A nutrunner's output shaft slides 50 mm while it turns. This rotating sleeve drives it. Zero is the front face of a ball bearing's inner ring (25 to 28.8 mm), which takes the sleeve's rearward thrust.

- Driving shaft: 40-tooth spline, module 0.6, 24.5 mm over tips, +9 to +18.3.
- Output shaft: like teeth, 24.7 mm over tips, 20 mm long, to be centred by the sleeve. Its spline's front end moves between +42.5 and +92.5 and must stop there against a spring.
- A spring seat, 22.8 mm across, is held with its rear face at +20; spring force 26 to 83 N.
- Supports: needle bearing on 30 mm, +18.5 to +38.5; needle cage 28 × 32 × 17 from +74.5, with no inner ring, carrying 830 N.
- A circlip's lugs reach in to 28.8 mm over the first 1.5 mm. A fixed shoulder stands at +96.8.
- 150 N m both ways, 384 rpm.
- 1,000 a year.

Both shafts have the same teeth, so one broached spline couples them and also gives the sliding length. It is 24.8 mm over its grooves: 0.1 mm play centres the output shaft, and 0.3 mm lets the driving shaft float.

The needles run on the sleeve itself, so the outside must be hard. I turn it from 42CrMo4 tube, broach it, and harden only a 0.5 mm outer skin by induction before grinding. Deeper hardening could distort the spline. The thinnest driven section, 28 over 24.8 mm, sees 90 MPa in shear at 150 N m.

The rear end is reduced to 27.6 mm to pass the circlip's lugs, and bears on the inner ring. An inside groove just behind +20 takes a circlip for the spring seat. Another at +92.5 takes a snap ring, which stops the output shaft. Larger bores at both ends clear the broach. The sleeve is 96.5 mm long and so has 0.3 mm end play.

CAD program (CadQuery, mm):

```python
"""Drive sleeve. Stations count forward from the tool's rear face: the brief's zero is station 432, and the solid has it at z = 0."""

import math
import cadquery as cq

LEAD = 0.5  # lead-in of bores and spigots
MODULE = 0.6
PRESSURE_ANGLE = 20
DRIVE_SPLINE_AT = 441
TRAVEL = 50
SLEEVE_D = 30
SLEEVE_AT = 432
SLEEVE_END = 528.5
SHAFT_AT = 504.5
SHAFT_SPLINE_L = 20
SLEEVE_TIP_D = 28
SLEEVE_STEP = 506
GUIDE_HEAD_T = 2.5
SPRING_AT = SHAFT_AT - TRAVEL
GUIDE_AT = SPRING_AT - GUIDE_HEAD_T
SNAP_RING_AT = SHAFT_AT + SHAFT_SPLINE_L

# Involute teeth, the first on +x. The inner spline is given by the broach that cuts it.
SOCKET_COUNT = 40
SOCKET_SHIFT = -0.25
SOCKET_ROOT_D = 23  # it centres the output shaft on its tips; the bore is that of the spring seat's circlip
SOCKET_TIP_D = 24.7 + 0.1


def polar(radius, degrees):
    return radius * math.cos(math.radians(degrees)), radius * math.sin(math.radians(degrees))


def flank(steps=2):
    """Radius and half angle of a tooth, from its root to its tip."""
    alpha = math.radians(PRESSURE_ANGLE)
    pitch_r = MODULE * SOCKET_COUNT / 2
    base_r = pitch_r * math.cos(alpha)
    thick = MODULE * (math.pi / 2 + 2 * SOCKET_SHIFT * math.tan(alpha))
    first = SOCKET_ROOT_D / 2
    points = []
    for k in range(steps + 1):
        r = first + (SOCKET_TIP_D / 2 - first) * k / steps
        roll = math.acos(base_r / r)
        points.append((r, math.degrees(thick / 2 / pitch_r + math.tan(alpha) - alpha - math.tan(roll) + roll)))
    return points


def toothed():
    (root, foot), (middle, half), (tip, land) = flank()
    step = 360 / SOCKET_COUNT
    wheel = cq.Workplane("XY").moveTo(*polar(root, -foot))
    for k in range(SOCKET_COUNT):
        mid = k * step
        wheel = (
            wheel.threePointArc(polar(middle, mid - half), polar(tip, mid - land))
            .lineTo(*polar(tip, mid + land))
            .threePointArc(polar(middle, mid + half), polar(root, mid + foot))
            .threePointArc(polar(root, mid + step / 2), polar(root, mid + step - foot))
        )
    return wheel.close()


# A half section as (diameter, station)
OUTSIDE = [
    (27.6, SLEEVE_AT),
    (27.6, SLEEVE_AT + 2.5),
    (SLEEVE_D, SLEEVE_AT + 4.5),
    (SLEEVE_D, SLEEVE_STEP - LEAD),
    (SLEEVE_D - 2 * LEAD, SLEEVE_STEP),
    (SLEEVE_TIP_D, SLEEVE_STEP),
    (SLEEVE_TIP_D, SLEEVE_END - LEAD),
    (SLEEVE_TIP_D - 2 * LEAD, SLEEVE_END),
]
INSIDE = [
    (25.4, SLEEVE_AT),
    (25.4, DRIVE_SPLINE_AT - 0.5),
    (SOCKET_ROOT_D, DRIVE_SPLINE_AT - 0.5),
    # DIN 472 23 x 1.2
    (SOCKET_ROOT_D, GUIDE_AT - 1.2),
    (24.1, GUIDE_AT - 1.2),
    (24.1, GUIDE_AT + 0.1),
    (SOCKET_ROOT_D, GUIDE_AT + 0.1),
    # snap ring
    (SOCKET_ROOT_D, SNAP_RING_AT - 0.1),
    (26.2, SNAP_RING_AT - 0.1),
    (26.2, SNAP_RING_AT + 1.2),
    (25.2, SNAP_RING_AT + 1.2),
    (25.2, SLEEVE_END),
]

sleeve = (
    cq.Workplane("XZ")
    .polyline([(d / 2, station - SLEEVE_AT) for d, station in OUTSIDE + INSIDE[::-1]])
    .close()
    .revolve(360, (0, 0, 0), (0, 1, 0))
)

result = sleeve.cut(toothed().extrude(SLEEVE_END - SLEEVE_AT))
```
